This is the window in a toy robot's face, which two lamps light from behind. Sizes are from the centre of the ball-shaped helmet, whose skin has a 45 mm radius, or 46.2 mm from 2 mm below the centre downward. The opening is symmetrical; the corners of one half lie at (20.5, 12.5), (28, 17), (34.9, 10.2), (34.9, 1.6), (33, -0.2) and (32, -15.3) mm, across and up. Behind its edge runs a ledge about 1.6 mm wide on a 43.5 mm radius. Two lugs with 2.5 mm holes, for 2.3 mm tapping screws from inside, face forward 36 mm ahead of the centre, at 8.2 mm above and 11 mm below it, in 4.9 mm wells. The 5 mm lamps stand 14 mm to each side, with their tips 4 mm ahead of the centre, and should not show as two bare points. Children will push and pick at it; 200,000 are needed a year.

The window has to pass light, hide two point sources and stay in when picked at. I mould it in clear tinted ABS.

It is a piece of a ball, 45.1 mm in radius outside and 43.5 mm inside. So it lies on the ledge nearly all round and stands only 0.1 mm proud of the upper skin and lies 1.1 mm below the lower, with little for a fingernail to catch. The wall is 1.6 mm.

Two 4.6 mm bosses on the back reach the lugs at 36 mm. Their 1.9 mm pilot holes take the screws from inside, so nothing shows on the face except the bosses' shadows and, most likely, a faint sink over each. Their walls are about 1.5 mm thick at the root, over 90% of the window's 1.6 mm, where 60% is the usual limit; longer packing in the mould keeps the sinks shallow.

The inner face carries staggered diamond pyramids, about 2 by 2.9 mm where they leave the wall and 0.3 mm high, which scatter the lamps' light. They leave the outermost edge and the bosses free. But they stand 2.5 mm apart in staggered rows 1.9 mm apart, so each covers only about 2.9 of its 4.7 mm², and through the smooth wall between, nearly 40%, the lamps still show as points. As drawn, the window doesn't hide them: the mould must also give the domed inner face a matt, spark-eroded finish. The outside stays smooth.

The part in build123d (millimetres):

```python
"""Visor, lying on its back: x across, y up from the floor, z forward from the seam between the helmet's halves. The helmet's centre is at y = 146."""

import math
from build123d import *

DRAFT = 1.0
FINE_DRAFT = 0.6
PILOT_D = 1.9
BOSS_D = 4.6
TUBE_D = 7.3
HEAD_H = 146
VISOR = [(20.5, 12.5, 8), (28, 17, 0.6), (34.9, 10.2, 1), (34.9, 1.6, 1), (33, -0.2, 1), (32, -15.3, 10)]
VISOR_R, VISOR_T, VISOR_LEDGE, VISOR_FOOT = 45.1, 1.6, 1.6, 25.4
FACET_W = 2.4
FACET_L = 3.8
FACET_H = 0.3
VISOR_SCREWS, VISOR_SEAT = (8.2, -11), 36


def sin(degrees):
    return math.sin(math.radians(degrees))


def cos(degrees):
    return math.cos(math.radians(degrees))


def outline(corners, mirrored=False, grow=0):
    """A face through corners (x, y) or (x, y, radius); mirrored: they are its right half."""
    if mirrored:
        corners = [*corners, *[(-c[0], *c[1:]) for c in corners[::-1]]]
    points = [Vector(*c[:2]) for c in corners]
    if sum(a.cross(b).Z for a, b in zip(points, points[1:] + points[:1])) < 0:
        corners, points = corners[::-1], points[::-1]
    ends, edges = [], []
    for k, here in enumerate(points):
        come, go = (here - points[k - 1]).normalized(), (points[(k + 1) % len(points)] - here).normalized()
        turn = math.atan2(come.cross(go).Z, come.dot(go))
        here += (come + go).normalized().cross(Vector(0, 0, 1)) * (grow / math.cos(turn / 2))
        radius = max(corners[k][2] + math.copysign(1, turn) * grow, 0.4) if len(corners[k]) > 2 else 0
        reach = radius * abs(math.tan(turn / 2))
        ends.append((here - come * reach, here + go * reach, come))
    for k, (start, end, come) in enumerate(ends):
        edges.append(Edge.make_line(ends[k - 1][1], start))
        if (end - start).length > 1e-6:
            edges.append(Edge.make_tangent_arc(start, come, end))
    return Face(Wire(edges))


def prism(shape, wide, narrow, draft=DRAFT):
    """The face, true at z = wide, drawn in by the draft toward z = narrow."""
    face, way = shape.faces()[0], Vector(0, 0, abs(narrow - wide))
    face = face if face.normal_at().Z > 0 else -face
    solid = Solid.extrude_taper(face, way, draft) if draft else Solid.extrude(face, way)
    return Pos(0, 0, wide) * (solid if narrow > wide else solid.mirror(Plane.XY))


def post(x, y, d, tip, root, draft=FINE_DRAFT):
    """A boss or hole along z: d across at its tip, growing by the draft toward its root."""
    at, length = Plane((x, y, tip), x_dir=(1, 0, 0), z_dir=(0, 0, root - tip)), abs(root - tip)
    return Solid.make_cone(d / 2, d / 2 + length * sin(draft) / cos(draft), length, at) if draft else Solid.make_cylinder(d / 2, length, at)


def pilot(x, y, mouth, end, d=PILOT_D, lead=0.3):
    """A tapping screw's hole along z, with a lead-in, drawn in by the draft."""
    way, r = math.copysign(1, end - mouth), d / 2
    floor_r = r - abs(end - mouth) * sin(FINE_DRAFT)
    return Pos(x, y, 0) * turned([(0, mouth - way * 0.5), (r + lead, mouth - way * 0.5), (r + lead, mouth), (r, mouth + way * lead), (floor_r, end), (0, end)])


def turned(profile, angle=360):
    """A body about z from corners (radius, z) or (radius, z, fillet)."""
    return Solid.revolve(Plane.XZ * outline(profile), angle, Axis.Z)


def dome(radius, past=0):
    """Half a ball about the helmet's centre; past: it runs on below the seam."""
    with BuildPart() as half:
        with BuildSketch(Plane.YZ):
            with BuildLine():
                CenterArc((0, 0), radius, 90, 90)
                Polyline((-radius, 0), *([(-radius, -past)] if past else []), (0, -past), (0, radius))
            make_face()
        revolve(axis=Axis.Z)
    return Pos(0, HEAD_H) * half.solid()


def on_head(shape):
    return Pos(0, HEAD_H) * shape


def visor_outline(grow=0):
    return on_head(outline(VISOR, True, grow))


def visor_facets():
    """Staggered low pyramids, clear of the ledge and the screw bosses."""
    inner, field, facets = VISOR_R - VISOR_T, outline(VISOR, True, -VISOR_LEDGE - 1.2), []
    base = outline([(FACET_W / 2, 0), (0, FACET_L / 2), (-FACET_W / 2, 0), (0, -FACET_L / 2)]).outer_wire()
    pyramid = Solid.make_loft([Pos(0, 0, 0.06) * base, Vertex(0, 0, -FACET_H)], ruled=True)
    for row in range(-8, 9):
        for column in range(-16, 16):
            turn, tilt = (math.degrees(arc / inner) for arc in ((column + row % 2 / 2) * FACET_W * 1.04, row * FACET_L / 2))
            place = Rot(0, turn, 0) * Rot(-tilt, 0, 0) * Pos(0, 0, inner)
            x, y, _ = place.position
            if field.is_inside((x, y, 0)) and all(math.hypot(x, y - screw) > TUBE_D / 2 + 2 for screw in VISOR_SCREWS):
                facets.append(on_head(place * pyramid))
    return facets


with BuildPart() as visor:
    add(prism(visor_outline(-0.05), 18, 48, FINE_DRAFT))
    add(dome(VISOR_R), mode=Mode.INTERSECT)
    add(dome(VISOR_R - VISOR_T), mode=Mode.SUBTRACT)
    split(bisect_by=Plane.XY.offset(VISOR_FOOT))
    add([post(0, HEAD_H + y, BOSS_D, VISOR_SEAT, 46) & dome(VISOR_R - 0.8) for y in VISOR_SCREWS])
    add([pilot(0, HEAD_H + y, VISOR_SEAT, math.sqrt((VISOR_R - VISOR_T) ** 2 - y**2) + 0.25) for y in VISOR_SCREWS], mode=Mode.SUBTRACT)
    add(visor_facets())

result = visor.part
```
